The robot's screen head has a sloping front that people see first. It should read as a friendly coloured face, and it needs a cover plate.

The front is flat white steel, 210 mm wide and 116 mm high between the bend at the top and the lower edge; the top 1.7 mm is rounded. Measure from the middle of that face. Two round smoked eyes of 54 mm diameter and 2 mm thickness sit 45 mm to each side and 12 mm above it, directly on the steel. They cover the loudspeakers and should finish level with your plate.

No load beyond daily wiping with disinfectant and the odd knock. No screws should show, and the colour must not wear off. We build 200 heads a year.

Colour that cannot wear off means colour through the whole material, so the plate is cut from blue acrylic sheet and not painted. Two millimetres matches the eyes, which then finish level. The back is flat for bonding to the steel, so no screws show.

The outline is 208 × 112 mm with 5 mm corners. That leaves 1 mm of white at each side and about 2 mm at top and bottom, enough to stay off the rounded bend.

The eye openings are 54.4 mm, 0.2 mm of gap all round, so the eyes drop in and the openings locate them. Between them 35.6 mm of plate remains, and 16.8 mm above them, so there is no thin bridge to snap in handling.

Laser cutting suits 200 a year and leaves acrylic with a clear, smooth edge that needs no polishing. Whether disinfectant crazes it is to be tested.

CAD program (build123d, mm):

```python
"""Face plate."""

from build123d import *

UP = (0, 0, 1)
ON, CUT = (Align.CENTER, Align.CENTER, Align.MIN), Mode.SUBTRACT


def grid(xs, ys):
    return [(x, y) for x in xs for y in ys]


def about(centre, half):
    return (centre - half, centre + half)


FACE_W = 208
FACE_H = 112
ACRYLIC_T = 2
EYE_D = 54
EYES = grid(about(0, 45), (12,))


def seat(point, way=UP, x=None):
    """The place at point whose z runs along way."""
    return Location(Plane(point, x_dir=x, z_dir=way))


def level(points, z):
    return [(x, y, z) for x, y in points]


def rods(d, points, way, length, mode=Mode.ADD):
    with Locations(*[seat(p, way) for p in points]):
        Cylinder(d / 2, length, align=ON, mode=mode)


def holes(d, points, way, depth):
    rods(d, points, way, depth, CUT)


def panel(w, h, r, points=((0, 0),), plane=Plane.XY):
    """Rounded rectangles; slots where r is half the width."""
    with BuildSketch(plane) as sketch:
        with Locations(*points):
            if r >= min(w, h) / 2:
                SlotOverall(max(w, h), min(w, h), rotation=90 * (h > w))
            else:
                RectangleRounded(w, h, r)
    return sketch.sketch


with BuildPart() as face:
    extrude(panel(FACE_W, FACE_H, 5), ACRYLIC_T)
    holes(EYE_D + 0.4, level(EYES, 0), UP, ACRYLIC_T)

result = face.part
```
